- Holds one collimating lens centred over its LED in a stage light. Heights are from the top of the LED board, radii from the LED's axis.
- Board: 1 mm thick on a metal plate, with two 2.6 mm holes at 12.5 mm radius, opposite each other.
- Lens: its rim is 45 mm across and 1.5 thick, with the underside at height 19.1. Below the rim its reflecting wall has radius 9.5 at height 3, 15 at 11 and 21 at 19.1. Nothing may touch that wall.
- A foam ring presses the rim toward the board with up to 20 N.
- Pillars nearby leave a clear radius of 27 mm.
- The lens may sit at most 0.5 mm off centre.
- Surroundings up to 80 °C.
- 24,000 a year.

The lens reflects by total internal reflection, which fails wherever something touches its wall. So it hangs by its rim alone in a conical cup. The rim rests on a ledge at 19.1 mm that opens to 21.8 mm radius. Below that the cup stays clear of the wall, by 0.8 mm at the top and more lower down.

Two 2.3 mm pegs enter the board's holes. They are 0.9 mm long, so they can't bottom on the metal behind the 1 mm board and tilt the cup. The pegs have 0.15 mm of radial play and the lens 0.2 in its bore, which is 0.35 mm off centre at worst.

The cup ends at 20 mm, below the lens's top, so the foam's force goes onto the lens first and through the ledge into the cup. The outside radius is 24.1 mm.

I mould it in white polycarbonate, which stays stiff at 80 °C. The cone gives draft inside and out, and the mould parts at the shoulder.

The part in CadQuery (millimetres):

```python
"""Holder."""

import cadquery as cq

WINDOW_D = 42
LENS_H = 20.6
RIM_D = 45
RIM_T = 1.5
CUP_WALL, CUP_BORE, CUP_FOOT, CUP_SHOULDER, CUP_H, PEG_D, PEG_H, PEG_R = 1.4, 11.2, 13.8, LENS_H - RIM_T, 20, 2.3, 0.9, 12.5

seat, bore, lip = CUP_SHOULDER, RIM_D / 2 + 0.2, WINDOW_D / 2 + 0.8
cup = (
    cq.Workplane("XZ")
    .polyline([(CUP_BORE, 0), (CUP_FOOT, 0), (CUP_FOOT + 0.1, CUP_WALL + 2), (bore + CUP_WALL, CUP_SHOULDER),
               (bore + CUP_WALL, CUP_H), (bore, CUP_H), (bore, seat), (lip, seat), (CUP_BORE, CUP_WALL)])
    .close()
    .revolve(360, (0, 0, 0), (0, 1, 0))
)
pegs = cq.Workplane("XY").pushPoints([(-PEG_R, 0), (PEG_R, 0)]).circle(PEG_D / 2).extrude(-PEG_H)

result = cup.union(pegs)
```
